Turning a crank raises the table of a drill press. Between the crank's worm and a fixed upright rack runs this one wheel, inside the table's bracket. Distances are from its axis.

- Axle: fixed steel pin, 10.025 mm across, between two cheeks 15.6 mm apart.
- Worm: right hand, single start, 19 mm pitch diameter, lead 4.73 mm. Its axis crosses at right angles, 24.55 mm above.
- Rack: module 1.5, 15 mm wide, its teeth slanted by 4.5° to suit a right-hand wheel, with its pitch line 15.05 mm to the side.
- One turn of the crank should lift the table by about 5 mm.
- Load: 1,250 N at the rack, from table, work and drill thrust. The worm holds it at rest.
- The housing leaves 18 mm of radius on the side away from the rack.
- Grease, with some chips; slow, occasional use.
- 5,000 wheels a year.

One wheel can mesh with worm and rack together if its teeth suit both. It has 20 teeth of module 1.5 with a right-hand helix of 4.5°, the worm's lead angle. A crank turn moves it by one tooth, which lifts the table 4.73 mm.

The teeth are 14 mm wide. With a form factor of 0.32 for 20 teeth, the root sees 1,250 / (14 × 1.5 × 0.32) = 186 MPa, which C45 carries. The worm touches such cylindrical teeth only near a point, so the flanks are hardened after hobbing.

A 20 mm hub, 15.4 mm wide, runs between the cheeks with 0.2 mm of play and keeps the teeth 0.7 mm or more away from them. The bore is ground to 10.1 mm after hardening. Rack and worm push at right angles, at most 1,770 N together, so the bore sees 1,770 / (10 × 15.4) = 11.5 MPa. Greased steel takes that at this speed without a bush.

CAD program (build123d, mm):

```python
"""Lift gear. Its axis is z, which lies level in the machine; z = 0 is the middle of its width."""

import math
from build123d import *

PLAY = 0.05  # running fit, added to the bore's radius
MODULE, PRESSURE_ANGLE, BACKLASH = 1.5, 20, 0.12
RACK_W = 15
LIFT_TEETH = 20
LIFT_HELIX = 4.5
LIFT_GEAR_W = 14
LIFT_PITCH = math.pi * MODULE / math.cos(math.radians(LIFT_HELIX))
LIFT_R = LIFT_TEETH * LIFT_PITCH / (2 * math.pi)
AXLE_D, LIFT_HUB_D, LIFT_HUB_W = 10, 20, RACK_W + 0.4
CUT = Mode.SUBTRACT
SIDES = INSIDE, OUTSIDE = (-1, 1)


def tan(angle):
    return math.tan(math.radians(angle))


def polar(r, angle):
    return r * math.cos(math.radians(angle)), r * math.sin(math.radians(angle))


def about(middle, size):
    return middle - size / 2, middle + size / 2


def gear(teeth, r, shift=0.0, plane=Plane.XY):
    """Involute teeth on the pitch radius r, one of them on +x."""
    base, tip, root = r * math.cos(math.radians(PRESSURE_ANGLE)), r + (1 + shift) * MODULE, r - (1.25 - shift) * MODULE

    def involute(radius):
        angle = math.acos(min(base / radius, 1))
        return math.tan(angle) - angle

    def half(radius):
        thick = math.pi * r / teeth + 2 * shift * MODULE * tan(PRESSURE_ANGLE) - BACKLASH
        return math.degrees(thick / (2 * r) + involute(r) - involute(radius))

    radii = [base + (tip - base) * (k / 4) ** 1.5 for k in range(5)]
    with BuildSketch(plane) as sketch:
        with BuildLine():
            for at in (360 * k / teeth for k in range(teeth)):
                for side in SIDES:
                    Line(polar(root, at + side * half(base)), polar(base, at + side * half(base)))
                    Spline(*[polar(radius, at + side * half(radius)) for radius in radii])
                ThreePointArc(polar(tip, at - half(tip)), polar(tip, at), polar(tip, at + half(tip)))
                ThreePointArc(polar(root, at + half(base)), polar(root, at + 180 / teeth), polar(root, at + 360 / teeth - half(base)))
        make_face()
    return sketch.sketch


def barrel(d, start, end, mode=Mode.ADD):
    way = Vector(end) - Vector(start)
    with Locations(Plane(start, z_dir=way)):
        Cylinder(d / 2, way.length, align=(Align.CENTER, Align.CENTER, Align.MIN), mode=mode)


def post(d, zs, at=(0, 0), mode=Mode.ADD):
    barrel(d, (*at, zs[0]), (*at, zs[1]), mode)


twist = math.degrees(LIFT_GEAR_W * tan(LIFT_HELIX) / LIFT_R)
with BuildPart() as wheel:
    teeth = gear(LIFT_TEETH, LIFT_R, plane=Plane.XY.offset(-LIFT_GEAR_W / 2).rotated((0, 0, -twist / 2)))
    add(Solid.extrude_linear_with_rotation(teeth.face(), (0, 0, -LIFT_GEAR_W / 2), (0, 0, LIFT_GEAR_W), twist))
    post(LIFT_HUB_D, about(0, LIFT_HUB_W))
    post(AXLE_D + 2 * PLAY, about(0, 2 * RACK_W), mode=CUT)

result = wheel.part
```
